- Moving contact of a push button that stops one motor of a toy. The circuit is closed at rest and opens when the button is pressed.
- It hangs under a circuit board. Datum: its fixing hole in the board, 2.1 mm; heights from the board's underside.
- Fixed contact pad on the underside, 21.5 mm from the fixing hole.
- The button's pin, 1.7 mm across, comes through the board 17 mm from the fixing hole. At rest it ends 0.7 mm below the board, and it travels 1.2 mm further down.
- Free room: 4 mm below the board, 10 mm wide, 28 mm long.
- Current: 0.38 A running, 0.87 A when the motor stalls, at 4.5 V.
- 100,000 a year, indoor use.

The leaf is both spring and conductor, so I stamp it from phosphor bronze strip, 0.2 mm thick and 6.2 mm wide, with a 2.1 mm hole for a rivet.

A straight strip would lie against the board and already touch the pin. A 45 degree ramp therefore drops the leaf by 1.1 mm. That would leave the pin 0.4 mm of idle travel if the leaf sat straight. Sprung against its pad, it bows up by some 0.15 mm at the pin, and about 0.25 mm is left. A light touch still does not cut the motor. The other 0.95 mm pushes the leaf down.

The pin acts at 17 mm and the contact lies beyond it at 21.5 mm, so the tip opens further than the pin pushes the leaf.

At the far end the strip ramps up again to the pad, and its last 0.8 mm turns down. A smooth bend touches the pad, and not a cut edge. The bend at the foot of the first ramp is set tighter than it sits, so the tip presses on the pad at rest. With 45 degrees at that bend, the angle at which it sits, the leaf would touch the pad without force. The bend is therefore 51 degrees, measured on the free leaf, and the program draws the leaf free. The free tip then stands 1.8 mm higher, and the pad holds it down with about 0.3 N.

CAD program (CadQuery, mm):

```python
"""Button leaf. Riveted under the board at the origin; its free end is sprung up against a pad. Drawn free, as it is bent."""

import math
import cadquery as cq

LEAF_T, LEAF_R, LEAF_WIDTH, LEAF_RIVET_X, LEAF_CONTACT_X, LEAF_DROP, RIVET_D = 0.2, 0.4, 6.2, 16, 37.5, 1.1, 2
LEAF_FREE = 6  # degrees by which the foot of the first ramp is bent further than it sits


def along(point, heading, x, depth=0):
    """The point x further along the sheet and depth into its thickness."""
    c, s = math.cos(math.radians(heading)), math.sin(math.radians(heading))
    return point[0] + x * c + depth * s, point[1] + x * s - depth * c


def side(profile, points):
    """One side of the sheet: a flat, then a bend and a flat for each three points."""
    profile = profile.lineTo(*points[0]).lineTo(*points[1])
    for i in range(2, len(points), 3):
        middle, end, far = points[i:i + 3]
        profile = profile.threePointArc(middle, end).lineTo(*far)
    return profile


def strip(start, length, width, thick, radius, *legs):
    """Sheet that leaves start along x, with its thickness below, and goes on in legs of (bend angle, flat length). A positive angle folds down."""
    heading, point = 0, along(start, 0, length)
    stations = [(start, heading), (point, heading)]
    for angle, flat in legs:
        depth = thick + radius if angle > 0 else -radius
        pivot = along(point, heading, 0, depth)
        for turned in (heading - angle / 2, heading - angle):
            point = along(pivot, turned, 0, -depth)
            stations.append((point, turned))
        heading -= angle
        point = along(point, heading, flat)
        stations.append((point, heading))
    upper = [p for p, h in stations]
    lower = [along(p, h, 0, thick) for p, h in stations]
    profile = side(cq.Workplane("XZ").moveTo(*lower[0]), upper)
    return side(profile, lower[:0:-1] + lower[:1]).wire().extrude(width / 2, both=True)


foot, ramp = LEAF_WIDTH / 2, 45
sine = math.sin(math.radians(ramp))
jog = 2 * LEAF_R + LEAF_T
slant = (LEAF_DROP - jog * (1 - sine)) / sine
run = LEAF_CONTACT_X - LEAF_RIVET_X - foot - 2 * (slant + jog) * sine
leaf = strip(
    (-foot, 0), 2 * foot, LEAF_WIDTH, LEAF_T, LEAF_R, (ramp, slant), (-ramp - LEAF_FREE, run),
    (-ramp, slant), (2 * ramp, 0.8)
)
leaf = leaf.cut(cq.Workplane("XY").circle((RIVET_D + 0.1) / 2).extrude(-1))

result = leaf
```
